- Carries a 6 mm slide bolt on a pen's door and controls its handle.
- Datum: bolt axis, midway along the handle's travel; x runs towards the hinges.
- Attach to the door leg, whose flat face runs from x = −41.5 to −29.5, 3.75 mm behind the axis, and to 2.3 mm uprights at x = −23.5 and 13.75, with fronts 3.45 mm behind it.
- A mesh wire crosses above, its underside 36.5 mm from the axis.
- The handle hangs from the bolt: two 4 mm wires, 23 mm apart between axes, 118 mm long.
- The bolt must travel at least 30 mm. With the handle hanging it may slide less than 5 mm, locked or drawn; with the handle lifted it slides freely.
- Load: up to 145 N across the bolt.
- Hands touch it; rain reaches it.
- 60,000 a year.

One 4 mm S355 wire does three jobs: it carries the bolt, limits its travel and blocks the handle. It is formed on the CNC wire bender as an open square, 64 mm between wire axes, with its top 2.5 mm below the mesh wire.

A hump in each side bridges the bolt with 1.5 mm of play. Taken as a simply supported 21.6 mm span, a hump sees 145 × 21.6 / 4 / 6.28 = 125 MPa. The sides also stop the handle: 64 − 4 − 27 = 33 mm of travel.

The last end turns out 16 mm at the middle of the lower bar. The hanging handle rests on that bar, 1 mm to one side of this stop, and must be lifted to about 30° to pass it. The left side lands on the leg's flat; the top and bottom bars cross both uprights.

Both ends are chamfered 0.5 mm for fingers. Powder coat follows.

The model, in CadQuery:

```python
"""Latch guide. The origin lies in the plane of the square's wire axes, 1.75 mm behind the bolt's axis; -y points out from the door."""

from math import acos, sin, tan
import cadquery as cq

WIRE_CHAMFER = 0.5  # on ends that a hand or paw meets
BOLT_D = 6
LATCH_D = 4
GUIDE = 64
GUIDE_R = 8
BOLT_PLAY = 1.5  # under the humps
HUMP_R = (BOLT_D + BOLT_PLAY + LATCH_D) / 2
STOP_L, STOP_R, STOP_PLAY = 16, 5, 1  # depth of the handle's stop
HANDLE_W = 23
THROW = GUIDE - 2 * LATCH_D - HANDLE_W


def hump(x, way, radius):
    """Corners of a bridge over the bolt: three arcs that run into one another."""
    slope = acos(LATCH_D / (2 * radius))
    half = radius * (2 * sin(slope) - tan(slope / 2))
    return [(x, 0, -way * half), (x, -half * tan(slope), 0), (x, 0, way * half)]


def guide_path():
    """An open square with a hump in each upright side; its last end turns out as the handle's stop."""
    g, leg_x = GUIDE / 2, (HANDLE_W - THROW) / 2
    stop_x = leg_x + LATCH_D + STOP_PLAY
    corners = [(leg_x + STOP_PLAY, 0, -g), (-g, 0, -g), *hump(-g, 1, HUMP_R), (-g, 0, g),
               (g, 0, g), *hump(g, -1, HUMP_R), (g, 0, -g), (stop_x, 0, -g), (stop_x, -STOP_L, -g)]
    return corners, [GUIDE_R, *[HUMP_R] * 3, GUIDE_R] * 2 + [STOP_R]


def centre_line(corners, radii):
    """Straights and arcs of a bent tube or wire."""
    points = [cq.Vector(*c) for c in corners]
    here = points[0]
    edges = []
    for before, corner, after, radius in zip(points, points[1:], points[2:], radii):
        way_in, way_out = (corner - before).normalized(), (after - corner).normalized()
        setback = radius * tan(way_in.getAngle(way_out) / 2)
        start = corner - way_in * setback
        if (start - here).Length > 0.001:
            edges.append(cq.Edge.makeLine(here, start))
        here = corner + way_out * setback
        edges.append(cq.Edge.makeTangentArc(start, way_in, here))
    edges.append(cq.Edge.makeLine(here, points[-1]))
    return cq.Wire.assembleEdges(edges)


corners, radii = guide_path()

result = (
    cq.Workplane("ZY", origin=corners[0])
    .circle(LATCH_D / 2)
    .sweep(centre_line(corners, radii), transition="transformed")
    .faces("%PLANE")
    .edges()
    .chamfer(WIRE_CHAMFER)
)
```
